Each foot of a toy robot is driven at the heel and needs free-running support at the toe, from two of these rollers side by side. They turn on a fixed steel axle, 2 mm thick, whose centre is 5 mm above the floor. Each has the space from the foot's middle plane out to a boss face at 11.4 mm. The robot moves at about 140 mm/s on tables and smooth floors, and its feet also slew sideways when it turns or spins, so the rollers must slide easily. When a child presses on the head with 110 N, one roller carries about 13 N. Each robot has two feet, and so four rollers, and 200,000 robots are made a year. That makes 800,000 rollers a year.

The axle height fixes the diameter at 10 mm. At 140 mm/s that means 140 / 31.4 = 4.5 turns a second, slow enough for a plain bore. Acetal runs well on steel and slides easily on a table when the foot slews, so the roller needs neither bush nor tyre.

The rim is 8.8 mm wide. The hub is 11.1 mm long and ends 0.1 mm short of the middle plane, so the two rollers space each other, with about 0.3 mm of float each. The bore is 2.12 mm at its outer end and opens to 2.34 mm as draft. Under 13 N the mean pressure is about 13 / (2 × 11.1) = 0.6 MPa.

A solid roller would have nearly 4 mm of plastic round the bore and would sink as it cools. I core it from both ends to a hub, a 1.4 mm web and a rim of 1.3 to 1.5 mm. The tread falls by 0.08 mm in radius from the middle to each end. That is the draft for a mould that parts at the crown, so the parting line lies at the widest place.

The model, in CadQuery:

```python
"""Roller, about its axle: z runs outward from the foot's middle plane, which is x in the foot."""

import cadquery as cq

GEAR_BORE = 2.12
ROLLER_D = 10
ROLLER_X = (2.4, 11.2)

r, bore, (x0, x1) = ROLLER_D / 2, GEAR_BORE / 2, ROLLER_X
middle = (x0 + x1) / 2

result = (
    cq.Workplane("XZ")
    .polyline([
        (bore + 0.11, 0.1), (2.1, 0.1), (2.25, middle - 0.7), (r - 1.5, middle - 0.7),
        (r - 1.4, x0), (r - 0.08, x0), (r, middle), (r - 0.08, x1), (r - 1.4, x1),
        (r - 1.5, middle + 0.7), (2.25, middle + 0.7), (2.15, x1), (bore, x1),
    ])
    .close()
    .revolve(360, (0, 0, 0), (0, 1, 0))
)
```
